This housing hangs on a robot's forearm and carries the tool drive. Datum: its pivot, at mid-width; x forward, y up, z sideways.

The forearm's eye is 56 wide and 52 across. A 25 mm shaft through it runs in two bearings, 37 outside and 7 wide, starting at z ±42, with spacers 28.5 across between them and the eye. Covers with 5 mm spigots and four M3 on 46 close both ends. The tool axis is vertical at x 92. Its reducer hangs from a seat at y -24, pilot 72, eight M5 on 82; its motor, 60 square, stands on a seat at y 12, pilot 50, four M5 on 70. A levelling rod pulls with 470 N on a 16 mm pin at (124, 100), at z 107; the pin ends in an M12 thread, and its sleeve starts at z 60.

It carries 8 kg. Air for the gripper passes through it in M5 fittings. Grease is in the reducer, and a shaft seal, 25 × 35 × 7, keeps it from the motor. A cable bracket sits on the side at z -49, on two M5 at x 72 and 90, y 0. To set the tool's zero, a 6 mm key enters a notch in the reducer's seat, on the -z side. 300 a year.

Every gram here loads the whole arm, and the seats face four ways, so the housing is an A356 sand casting, heat treated and then milled.

At the back a fork 60 mm wide straddles the eye with 2 mm on each side. Both bearing seats are bored in one set-up, which keeps them in line. Each is 36.98 for a press fit and ends on a shoulder, so the rings can be pressed in on the bench.

The motor stands in a pocket 66 mm wide, open at the top, on the -z side above about y 22 and, higher up, at the back, with a tapering tower round the rest. Its 50 mm pilot bore alone centres the motor's shaft in the reducer, as the M5 screws have play in their 5.5 mm holes and could leave it 0.25 mm off: so the bore is held to 50 H7, with a 0.5 mm lead-in for the motor's spigot. The tower also carries the rod's boss, 34 mm across. The rod pulls 47 mm outside the boss, 470 × 0.047 = 22 N m, so the pin's shank enters a 16 mm bore before the M12 thread starts. A side core forms the underside of that boss, which the pattern couldn't leave otherwise. Two drilled ports meet inside and lead the air from the side to the underside.

The model, in CadQuery:

```python
"""Wrist housing."""

from math import cos, radians, sin, tan
import cadquery as cq

PY = (0, 1, 0)
NY = (0, -1, 0)
PZ = (0, 0, 1)
NZ = (0, 0, -1)
PITCH = {3: 0.5, 4: 0.7, 5: 0.8, 6: 1, 8: 1.25, 10: 1.5, 12: 1.75, 14: 2, 16: 2}
TAP_DRILL = {3: 2.5, 4: 3.3, 5: 4.2, 6: 5, 8: 6.8, 10: 8.5, 12: 10.2, 14: 12, 16: 14}
LEAD_IN = 0.5
TIGHT = 0.02
SEAL_LEAD, SEAL_LEAD_ANGLE = 2, 30  # the longer chamfer where an O-ring enters
STOCK = 2.5
DRAFT = 1.5


def polar(r, angle, centre=(0, 0)):
    return centre[0] + r * cos(radians(angle)), centre[1] + r * sin(radians(angle))


def ring(d, count, start=0, centre=(0, 0)):
    return [polar(d / 2, start + 360 * k / count, centre) for k in range(count)]


def on_z(z, points):
    return [(x, y, z) for x, y in points]


def on_y(y, points):
    return [(x, y, z) for x, z in points]


def facing(point, out):
    return cq.Plane(origin=point, normal=out).location


class Holes:
    """A pattern of like tapped holes. sink: a counterbore (d, depth)."""

    def __init__(self, at, out, d, depth, through=False, sink=()):
        self.at, self.out, self.d, self.depth = at, out, d, depth
        self.through, self.sink = through, sink


class Bore:
    """A stepped bore. Each step is (diameter, depth from the face); those in fits are held to IT7 and have a lead-in; an O-ring enters the sealed one."""

    def __init__(self, at, out, steps, fits=(), sealed=0):
        self.at, self.out, self.steps, self.fits, self.sealed = at, out, steps, fits, sealed

    def lead_in(self, d):
        """Length and angle to the axis."""
        return (SEAL_LEAD, SEAL_LEAD_ANGLE) if d == self.sealed else (LEAD_IN, 45)


WRIST_X = 92
FRONT_PIN = (124, 100)
MOTOR_FRAME, MOTOR_PILOT, MOTOR_CIRCLE = 60, 50, 70
WAVE_BODY = 72
WAVE_BOLTS = ring(82, 8, 25)
ZERO_NOTCH = (6, 5, 14)
WRIST_CAP_BOLTS = ring(46, 4, 45)
PIN_D = 16
PIN_THREAD = (12, 18)
PIN_SEAT = 11
WRIST_FRONT, WRIST_W, WRIST_UNDER, WRIST_DECK, WAVE_SEAT, WAVE_BOSS_R = 144, 50, -12, 12, -24, 47
CHEEK_R, CHEEK_W, FORK_W, FORK_X, APEX_R, APEX_Z, MOTOR_POCKET = 29, 54, 30, 33, 17, 60, 66
TOWER = [(12, 2, 143, -49, 49, 36), (34, 12, 141, -16, 48.5, 27), (60, 37, 139, 12, 48, 17),
         (86, 65, 137.5, 25, 47.5, 11), (102, 84, 136, 29, 47, 8), (112, 104, 131, 33, 46.5, 6)]  # y, back, front, far, near, radius
WRIST_BEARING = (25, 37, 7)
WRIST_BEARING_Z = 42
CHEEK_WAY = 30  # guides the spacers while the wrist is hung
CHEEK_BORES = [Bore((0, 0, side * CHEEK_W), (0, 0, side), ((WRIST_BEARING[1] - TIGHT, CHEEK_W - WRIST_BEARING_Z), (34, CHEEK_W - WRIST_BEARING_Z + 1), (CHEEK_WAY, CHEEK_W)),
                    (WRIST_BEARING[1] - TIGHT,)) for side in (1, -1)]
WAVE_BORE = Bore((WRIST_X, WAVE_SEAT, 0), NY, ((WAVE_BODY, 9), (56, 18), (35, 28), (30, 36)), (WAVE_BODY, 35), WAVE_BODY)
WRIST_MOTOR_BORE = Bore((WRIST_X, WRIST_DECK, 0), PY, ((MOTOR_PILOT, 4),), (MOTOR_PILOT,))  # H7: it alone centres the motor's shaft in the reducer
WAVE_TAPS = Holes([(WRIST_X + x, WAVE_SEAT, z) for x, z in WAVE_BOLTS], NY, 5, 11)
WRIST_MOTOR_TAPS = Holes(on_y(WRIST_DECK, ring(MOTOR_CIRCLE, 4, 45, (WRIST_X, 0))), PY, 5, 11)
CHEEK_TAPS = [Holes(on_z(side * CHEEK_W, WRIST_CAP_BOLTS), (0, 0, side), 3, 7) for side in (1, -1)]
APEX_TAP = Holes([(*FRONT_PIN, APEX_Z)], PZ, PIN_THREAD[0], 38, through=True)
APEX_BORE = Bore(APEX_TAP.at[0], PZ, ((PIN_D, PIN_SEAT - 2),), (PIN_D,))
WRIST_NOTCH = (WRIST_X, WAVE_SEAT, -43)
WRIST_FLAT = (74, 50)
WRIST_BRACKET_TAPS = Holes([(x, 0, 1 - WRIST_W) for x in (72, 90)], NZ, 5, 11)
AIR_IN = Holes([(44, 0, -WRIST_W)], NZ, 5, 6, sink=(12, 1))
AIR_OUT = Holes([(44, WRIST_UNDER, -41)], NY, 5, 12, sink=(12, 1))


def turned(*points):
    """A round piece from its half section (radius, z)."""
    return cq.Workplane("XZ").polyline(points).close().revolve(360, (0, 0, 0), (0, 1, 0))


def drill(body, *patterns):
    """Cuts patterns of holes into the body."""
    for holes in patterns:
        r, pilot = holes.d / 2, TAP_DRILL[holes.d] / 2
        points = [(0, 0)]
        if holes.sink:
            points += [(holes.sink[0] / 2, 0), (holes.sink[0] / 2, -holes.sink[1]), (r, -holes.sink[1])]
        else:
            points += [(r, 0)]
        points += [(r, -holes.depth)]
        if holes.through:
            points += [(0, -holes.depth)]
        else:
            # blind threads need room under the tool
            deep = holes.depth + 3 * PITCH[holes.d]
            points += [(pilot, -holes.depth), (pilot, -deep), (0, -deep - 0.6 * pilot)]
        cutter = turned(*points).val()
        for point in holes.at:
            body = body.cut(cq.Workplane(obj=cutter.moved(facing(point, holes.out))))
    return body


def bore(body, *bores):
    """Cuts stepped bores into the body."""
    for b in bores:
        points, top = [(0, 0)], 0
        for d, depth in b.steps:
            lead, angle = b.lead_in(d)
            points += [(d / 2 + lead * tan(radians(angle)), -top), (d / 2, -top - lead)] if d in b.fits else [(d / 2, -top)]
            points += [(d / 2, -depth)]
            top = depth
        cutter = turned(*points, (0, -top)).val()
        body = body.cut(cq.Workplane(obj=cutter.moved(facing(b.at, b.out))))
    return body


def spot_face(body, at, out, d, height=10):
    return body.cut(cq.Workplane(cq.Plane(origin=at, normal=out)).circle(d / 2).extrude(height))


def rounded_box(y, u0, u1, v0, v1, radius, back_radius=None):
    """A rounded outline level with y, from u0 to u1 in x and from v0 to v1 in z."""
    back = back_radius or radius
    return (
        cq.Workplane("XZ", origin=(0, y, 0))
        .moveTo(u0 + back, v0)
        .lineTo(u1 - radius, v0)
        .tangentArcPoint((u1, v0 + radius), relative=False)
        .lineTo(u1, v1 - radius)
        .tangentArcPoint((u1 - radius, v1), relative=False)
        .lineTo(u0 + back, v1)
        .tangentArcPoint((u0, v1 - back), relative=False)
        .lineTo(u0, v0 + back)
        .tangentArcPoint((u0 + back, v0), relative=False)
        .close()
    )


def wrist_casting():
    """As cast, parted level with its pivot."""
    plan = (0, 0, WRIST_FRONT, -WRIST_W, WRIST_W, 36, 4)
    body = rounded_box(*plan).extrude(-WRIST_UNDER, taper=DRAFT)
    body = body.union(rounded_box(*plan).extrude(-WRIST_DECK, taper=DRAFT))
    tower = cq.Solid.makeLoft([rounded_box(*section, 4).val() for section in TOWER])
    body = body.union(cq.Workplane(obj=tower))

    cheek = CHEEK_W + STOCK + 1
    cheeks = turned((0, -cheek), (CHEEK_R, -cheek), (CHEEK_R, -WRIST_W - 2), (CHEEK_R + 2, 2 - WRIST_W), (CHEEK_R + 2, WRIST_W - 2),
                    (CHEEK_R, WRIST_W + 2), (CHEEK_R, cheek), (0, cheek))
    outline = (0, -50, 50, 0.2 - cheek, cheek - 0.2, 4)
    drafted = rounded_box(*outline).extrude(40, taper=DRAFT).union(rounded_box(*outline).extrude(-40, taper=DRAFT))
    body = body.union(cheeks.intersect(drafted))

    apex = turned((0, 32), (APEX_R - 2, 32), (APEX_R, 34), (APEX_R, APEX_Z + STOCK), (0, APEX_Z + STOCK))
    body = body.union(apex.translate((*FRONT_PIN, 0)))
    body = body.union(
        cq.Workplane("XZ", origin=(WRIST_X, WRIST_UNDER, 0))
        .circle(WAVE_BOSS_R + 0.5)
        .extrude(WRIST_UNDER - WAVE_SEAT + STOCK, taper=DRAFT)
    )

    # The motor's pocket and the fork
    half = MOTOR_POCKET / 2
    body = body.cut(rounded_box(WRIST_DECK + STOCK, WRIST_X - half, WRIST_X + half, -half, half, 10).extrude(-120, taper=-DRAFT))
    for way in (1, -1):
        body = body.cut(rounded_box(0, -60, FORK_X, -FORK_W, FORK_W, 4).extrude(way * 90, taper=-DRAFT))
    return body


WRIST_MOTOR_SEAT = MOTOR_FRAME + 4

wrist = wrist_casting()
for side in (1, -1):
    wrist = spot_face(wrist, (0, 0, side * CHEEK_W), (0, 0, side), 2 * CHEEK_R + 6)
wrist = spot_face(wrist, APEX_TAP.at[0], PZ, 50)
wrist = spot_face(wrist, WAVE_BORE.at, NY, 100)

seat = WRIST_MOTOR_SEAT / 2
wrist = wrist.cut(rounded_box(WRIST_DECK, WRIST_X - seat, WRIST_X + seat, -seat, seat, 10).extrude(-5))
wrist = wrist.cut(
    cq.Workplane("XY", origin=(WRIST_FLAT[0], 0, -CHEEK_W))
    .box(WRIST_FLAT[1], 80, CHEEK_W - WRIST_W + 1, centered=(True, True, False))
)

wrist = bore(wrist, *CHEEK_BORES, WAVE_BORE, WRIST_MOTOR_BORE, APEX_BORE)
wrist = drill(wrist, WAVE_TAPS, WRIST_MOTOR_TAPS, *CHEEK_TAPS, APEX_TAP, AIR_IN, AIR_OUT, WRIST_BRACKET_TAPS)

# The zero notch, from its round end out through the rim
width, depth, length = ZERO_NOTCH
wrist = wrist.cut(
    cq.Workplane(cq.Plane(origin=WRIST_NOTCH, xDir=NZ, normal=NY))
    .center(length / 2, 0)
    .slot2D(length + width, width)
    .extrude(-depth)
)

result = wrist
```
